- Turned by a hand key, this part drives the scroll that closes a four-jaw chuck. Its axis is radial; distances below run outward from the chuck's axis.
- Scroll gear: 27 straight bevel teeth, axes at 90°, apex at 0, pitch cone half-angle 73.5°. Module 2 at 27 mm, pressure angle 20°, addendum 0.8 module, profile shift -0.4. Teeth span 19.3 to 27.3 mm.
- Bores in the chuck body: 6 mm from 8 to 15 mm, and 22 mm from 27.4 mm to the chuck's round outside at 40 mm. The part enters from outside and stays below that surface.
- From 15 to 18.5 mm it passes a slot 7 mm wide.
- A fixed 4 mm dowel, square to the part's axis, retains it. The dowel's centre is at 34 mm, 10.1 mm aside.
- Key: 7.8 mm square, 12 mm long.
- Torque: 20 Nm, both ways. Grease, some coolant.
- 2,000 a year.

The scroll's cone fixes the tooth count: 27 / tan 73.5° = 8. So few teeth would be undercut, so they are shifted out by 0.4 module, matching the scroll's -0.4.

At 6.9 mm mean radius, 20 Nm puts 2.9 kN on the teeth. On one tooth's tip, that bends the root at 6 × 2,900 × 3.1 / (8.3 × 2.8²) = 830 MPa. Hence 16MnCr5, turned, milled, broached for the square and case-hardened, with the journals ground afterwards.

A 5.97 mm pilot and a 21.97 mm journal support the teeth at both ends. The tips stop at 21 mm across, so they pass through the 22 mm bore.

The neck is 16 mm across and 4.2 mm wide. The dowel clears its floor by 0.1 mm and catches both shoulders.

A 13 mm relief lies below the tooth roots and lets the cutter run out before the journal. The socket's 8 mm square stops 0.5 mm short of it, as the corners would leave only 0.8 mm of wall there; the drilled hole runs on. A countersink guides the key in.

The model, in FreeCAD:

```python
"""Pinion."""

from math import acos, atan, cos, degrees, hypot, pi, radians, sin, tan

import FreeCAD as App
import Part
from FreeCAD import Vector

PLAY = 0.03
GAP = 0.2  # by which the neck is wider than the dowel
EDGE = 0.5  # chamfer of turned edges
PRESSURE_ANGLE = 20
PINION_D = 22
PINION_END = 38.5
SOCKET_W = 8
SOCKET_SINK_D = 13
SOCKET_DEPTH = 8
PINION_NECK_D, PINION_NECK_Z, PINION_PILOT_D, PINION_PILOT_Z = 16, 34, 6, 10
PINION_RELIEF_D, PINION_TEETH_END, PINION_SHOULDER = 13, 27.5, 30  # the cutter's run-out
BEVEL_MODULE, PINION_TEETH, SCROLL_TEETH, BEVEL_SHIFT, BEVEL_ADDENDUM, BEVEL_BACKLASH = 2, 8, 27, 0.4, 0.8, 0.25
BEVEL_INNER = 19.3
CONE_L = BEVEL_MODULE * hypot(PINION_TEETH, SCROLL_TEETH) / 2
PIN_D = 4
PINION_NECK_W = PIN_D + GAP


def polar(radius, angle):
    return radius * cos(radians(angle)), radius * sin(radians(angle))


def turned(*corners):
    """A turned piece, from the corners (diameter, z) of its half section."""
    points = [Vector(d / 2, 0, z) for d, z in corners]
    section = Part.Face(Part.makePolygon(points + points[:1]))
    return section.revolve(Vector(0, 0, 0), Vector(0, 0, 1), 360)


def drilled(d, depth):
    """A drilled hole down from z = 0, with the drill's point."""
    return turned((0, 0), (d, 0), (d, -depth), (0, -depth - d / 2 / tan(radians(70))))


def gap_flank(module, teeth, shift, backlash, root, tip):
    """One flank of an involute tooth gap that is centred on +x: four points from root to tip."""
    alpha, pitch = radians(PRESSURE_ANGLE), module * teeth / 2
    base = pitch * cos(alpha)
    half = (pi * module / 2 - 2 * shift * module * tan(alpha) + backlash) / (2 * pitch) - (tan(alpha) - alpha)
    start = max(base, pitch - root)
    radii = [pitch - root, start, (start + pitch + tip) / 2, pitch + tip]
    rolls = [acos(min(1, base / r)) for r in radii]
    return [polar(r, degrees(half + tan(roll) - roll)) for r, roll in zip(radii, rolls)]


def gap_wire(flank):
    """The outline of the tooth gap between a flank and its mirror image."""
    left, right = [[Vector(x, side * y, z) for x, y, z in flank] for side in (1, -1)]
    floor, mouth = [(left[end] + right[end]) * 0.5 for end in (0, -1)]
    peak = mouth + (mouth - floor) * 0.5
    return Part.Wire([
        Part.makeLine(left[0], left[1]),
        Part.Arc(left[1], left[2], left[3]).toShape(),
        Part.makeLine(left[3], peak),
        Part.makeLine(peak, right[3]),
        Part.Arc(right[3], right[2], right[1]).toShape(),
        Part.makeLine(right[1], right[0]),
        Part.makeLine(right[0], left[0]),
    ])


def cone_angle(teeth):
    return atan(teeth / (PINION_TEETH + SCROLL_TEETH - teeth))


def bevel_flank(teeth, shift):
    """The flank of a bevel gear's gap on its back cone."""
    cone = cone_angle(teeth)
    virtual = teeth / cos(cone)
    root, tip = (BEVEL_ADDENDUM + 0.2 - shift) * BEVEL_MODULE, (BEVEL_ADDENDUM + 0.1 + shift) * BEVEL_MODULE
    flank = gap_flank(BEVEL_MODULE, virtual, shift, BEVEL_BACKLASH / 2, root, tip)
    return [(x * cos(cone), y, CONE_L / cos(cone) - x * sin(cone)) for x, y in flank]


def bevel_gap(teeth, shift):
    """A straight bevel gear's gap, which narrows toward the apex."""
    flank = bevel_flank(teeth, shift)
    wires = [gap_wire([[size * v for v in point] for point in flank]) for size in (0.6, 1.15)]
    return Part.makeLoft(wires, True, True)


def tip_slope(teeth, shift):
    """Radius over distance from the apex, on a bevel gear's tip cone."""
    return tan(cone_angle(teeth) + atan((BEVEL_ADDENDUM + shift) * BEVEL_MODULE / CONE_L))


def pinion_blank():
    """The pinion as turned."""
    slope, journal, pilot, tip = tip_slope(PINION_TEETH, BEVEL_SHIFT), PINION_D - PLAY, PINION_PILOT_D - PLAY, PINION_D - 1
    neck = (PINION_NECK_Z - PINION_NECK_W / 2, PINION_NECK_Z + PINION_NECK_W / 2)
    return turned((0, PINION_PILOT_Z), (pilot - 2 * EDGE, PINION_PILOT_Z), (pilot, PINION_PILOT_Z + EDGE),
                  (pilot, BEVEL_INNER), (2 * slope * BEVEL_INNER, BEVEL_INNER), (tip, tip / 2 / slope),
                  (tip, PINION_TEETH_END), (PINION_RELIEF_D, PINION_TEETH_END), (PINION_RELIEF_D, PINION_SHOULDER), (journal, PINION_SHOULDER),
                  (journal, neck[0]), (PINION_NECK_D, neck[0]), (PINION_NECK_D, neck[1]), (journal, neck[1]),
                  (journal, PINION_END - 1), (journal - 2, PINION_END), (0, PINION_END))


gap = bevel_gap(PINION_TEETH, BEVEL_SHIFT)
gap = gap.cut(Part.makeBox(60, 60, 20, Vector(-30, -30, PINION_TEETH_END + 1)))

pinion = pinion_blank()
pinion = pinion.cut([gap.rotated(Vector(0, 0, 0), Vector(0, 0, 1), i * 360 / PINION_TEETH) for i in range(PINION_TEETH)])
pinion = pinion.cut(drilled(SOCKET_W, SOCKET_DEPTH + 1.5).translated(Vector(0, 0, PINION_END)))
pinion = pinion.cut(Part.makeCone(0, SOCKET_SINK_D / 2, SOCKET_SINK_D / 2, Vector(0, 0, PINION_END - SOCKET_SINK_D / 2)))
pinion = pinion.cut(Part.makeBox(SOCKET_W, SOCKET_W, SOCKET_DEPTH, Vector(-SOCKET_W / 2, -SOCKET_W / 2, PINION_END - SOCKET_DEPTH)))

result = pinion.removeSplitter()
Part.show(result)
```
